- Holds the water that humidifies an incubator chamber; at least 1.5 L, with room against slopping when carried.
- Slides on the chamber floor between two low beads, 2 mm high. Their inner edges are 106 mm from the centre line at the floor and 108 mm at the top.
- Lengths are from the chamber's front edge. A cooled rod, 30 mm right of centre, drips at 497 mm and must drip into the pan. The rear wall is at 517 mm.
- The rod's tip is 75 mm above the floor. A cover over part of the rear half has its underside at 70 mm or more, and air must pass between it and the pan.
- Drawn out, filled and emptied by hand.
- Stands in water at 45 °C all year, and goes through 121 °C steam.
- Yearly need: 2,000.

Standing water finds any seam, so the pan is deep drawn in one piece from 0.8 mm stainless 304 and polished. It has no weld to rust and no crevice to scrub.

Inside it is 232 x 412 mm at the rim and 62 mm deep, which makes 5.5 L to the brim. A fill of 2.5 L stands only 29 mm deep, so over 30 mm of wall is left when somebody carries it.

The overall height of 62.8 mm leaves at least 7 mm under the cover for air. With its rim ending at 512 mm, the pan is 5 mm clear of the rear wall and catches the rod's drips.

The walls slope by 8°, which frees the pan from its punch and narrows the base. With its rounded lower edge, the base runs between the beads with about 1 mm of play each side. Upright corners have a 33 mm radius at the rim, so the metal can flow in the draw. The 9 mm rim stiffens the edge and gives the fingers a hold.

The model, in build123d:

```python
"""Water pan, modelled upside down and centred on the origin: the rim's top face is on z = 0, and the underside that slides on the chamber floor is at z = 62.8."""

from math import radians, tan
from build123d import *

THIN = 0.8
PAN_W = 250
PAN_L = 430
PAN_H = 62
BELOW = (Align.CENTER, Align.CENTER, Align.MAX)


def slab(width, length, t, corner=0, at=(0, 0), spots=(), d=0):
    """A flat plate on z = 0, with holes of diameter d."""
    with BuildPart() as plate:
        with BuildSketch():
            with Locations(at):
                RectangleRounded(width, length, corner) if corner else Rectangle(width, length)
            if spots:
                with Locations(*spots):
                    Circle(d / 2, mode=Mode.SUBTRACT)
        extrude(amount=t)
    return plate.part


def form(t, lift, bosses):
    """The solid under a pressed sheet's lower face (lift 0) or upper face (lift t).
    A boss is width, length, corner, height, slope, bend radius and places; each stands on the one before."""
    with BuildPart() as tool:
        with Locations((0, 0, lift)):
            Box(900, 900, 30, align=BELOW)
        level = lift
        for width, length, corner, height, slope, radius, places in bosses:
            grow = lift * tan(radians(45 - slope / 2))
            with BuildSketch(Plane.XY.offset(level)):
                with Locations(*places):
                    RectangleRounded(width + 2 * grow, length + 2 * grow, corner + grow)
            extrude(amount=height, taper=slope)
            fillet(tool.edges().group_by(Axis.Z)[-1], radius + lift)
            land = tool.faces().filter_by(Plane.XY).filter_by_position(Axis.Z, level - 0.01, level + 0.01)[0]
            fillet([edge for wire in land.inner_wires() for edge in wire.edges()], radius + t - lift)
            level += height
    return tool.part


PAN_FORM = [(PAN_W - 18, PAN_L - 18, 33, PAN_H, 8, 6, [(0, 0)])]
t = THIN
bosses = PAN_FORM
width = PAN_W
length = PAN_L
corner = 42
tool = form

with BuildPart() as sheet:
    add(slab(width, length, 100, corner))
    add(tool(t, t, bosses), mode=Mode.INTERSECT)
    add(tool(t, 0, bosses), mode=Mode.SUBTRACT)

result = sheet.part
```
